Shin tube for a prosthetic leg, between the knee's clamp and the ankle unit.

Outside diameter is the clinic standard, 34 mm. At the top it slides 43 mm into a slit clamp of 34.05 mm bore, up to a stop. At the bottom the ankle unit plugs 33 mm into it; that plug will be turned to suit your bore, and has a 1 mm fillet where it meets its shoulder. For the reference wearer, stop and shoulder are 136.5 mm apart, but every wearer's length differs and the clinic must be able to set it. A thin four-wire lead is stowed inside.

The proof case is 2,490 N at the toe, 132 mm ahead of the tube's lower end, which makes 328 N m there. The tube must hold that without yielding, and must not corrode from sweat. Mass counts. We need 5,000 a year.

Length changes with every wearer, so the part should need little more than a saw cut. I start from drawn tube, 34 mm outside with a 2 mm wall, cut to 136.5 mm for the reference wearer. Ordinary drawn tube may come about 0.1 mm over size, and the clamp has room for only 0.05, so the order must hold the outside to between 33.9 and 34.0 mm, anodising included. The model still has only a plain 34 mm, without these limits.

The wall follows from the toe load. The section modulus is 1,520 mm³, so 328 N m gives 216 MPa at the lower end. 7075-T6 yields at about 500 MPa, which leaves a margin for the clamp's squeeze and for wear. 6061 yields at about 275 and would leave little. Steel would be much heavier at the same wall.

The only machined feature is a 1 mm chamfer inside the lower end. It is there to clear the plug's 1 mm fillet, so that the tube's end sits on the shoulder. A 0.8 mm chamfer would be a little too small: at its edge the fillet still stands 0.01 to 0.02 mm high, and the tube would ride on it. So the chamfer may come out larger than 1 mm, but not smaller. The tube is anodised against sweat.

The part in OpenSCAD (millimetres):

```openscad
// Pylon tube.

$fn = 96;

// 34 mm prosthetic tube
tube_d = 34;
tube_wall = 2;
tube_top = -240;
tube_end = -376.5;
spigot_fillet = 1;  // on the ankle unit's plug; the tube's chamfer is as large, to clear it

module pylon_tube() {
    outer = tube_d / 2;
    inner = outer - tube_wall;
    length = tube_top - tube_end;

    rotate_extrude()
        polygon([
            [inner + spigot_fillet, 0],
            [outer, 0],
            [outer, length],
            [inner, length],
            [inner, spigot_fillet]
        ]);
}

pylon_tube();
```
